- Drives a strut's nut, and must hold 450 N without power or a brake.
- Datum: the front face of its bearing pair; forward is toward the nut.
- Bearings: two, 4 × 12 × 4 mm, from 0 to −8 mm, inner rings 6.4 mm across. A thin M4 nut, 2 mm high, clamps them from behind.
- Drive: a sleeve with a 3 mm bore; an M2.5 set screw bears 1.1 mm from the axis at −13.9 mm. The gearbox shaft ends at −16 mm.
- Nut: bronze, with a second nut behind it that takes up play; their threads work from 2.3 to 65 mm. A 6.5 mm bore in the rod passes over the free end.
- 120 rpm, 0.32 N m peak, PTFE grease, sealed space.
- Quantity: 60 a year.

Holding without a brake calls for a small lead angle. M6 × 1 has 3.4°, which locks at any friction above about 0.05, and it fits the rod's 6.5 mm bore. The thread ends at 64.5 mm, so the nut is still almost fully engaged at the end of its travel. In compression, as a column fixed at one end only, it would buckle at about 2.9 kN against 450 N.

The 6 mm shoulder bears on the inner ring. The 4 mm journal is 11 mm long, for two bearings and the M4 nut. That thread is the thinnest section under thrust: 450 / 8.8 = 51 MPa, which 303 stainless carries without hardening. The tail is 2.98 mm across with a flat for the set screw, and ends 0.5 mm short of the gearbox shaft.

It is turned, with the long thread cut against the tailstock. A relief groove, 4.6 mm across, gives the tool room near the shoulder.

The part in OpenSCAD (millimetres):

```openscad
// Lead screw. Self-locking M6 x 1 screw; z = 0 is the shoulder on its bearings.

$fn = 96;

screw_d = 6;
screw_long = 64.5;
relief_d = 4.6;  // behind an M6 thread
relief_wide = 2;
journal_d = 4;
journal_long = 11;
screw_tail = 15.5;
shaft_d = 3;
shaft_flat = 1.1;  // the flat's distance from the axis
lip = 1;

shaft_r = (shaft_d - 0.02) / 2;
tail_chamfer = 0.3;
end_chamfer = 0.7;

// Half section of the turned outline, to revolve about z.
module section() {
    polygon([
        [0, -screw_tail],
        [shaft_r - tail_chamfer, -screw_tail],
        [shaft_r, -screw_tail + tail_chamfer],
        [shaft_r, -journal_long],
        [journal_d / 2, 0.5 - journal_long],
        [journal_d / 2, 0],
        [screw_d / 2, 0],
        [screw_d / 2, screw_long - end_chamfer],
        [screw_d / 2 - end_chamfer, screw_long],
        [0, screw_long]
    ]);
}

// Half section of an outside groove that begins at z.
module groove(root_d, z, wide) {
    translate([root_d / 2, z])
        square([2, wide]);
}

difference() {
    rotate_extrude()
        difference() {
            section();
            groove(relief_d, lip, relief_wide);
        }

    // flat on the shaft
    translate([shaft_flat, -shaft_d / 2, -journal_long - 0.5 - screw_tail])
        cube([shaft_d, shaft_d, screw_tail]);
}
```
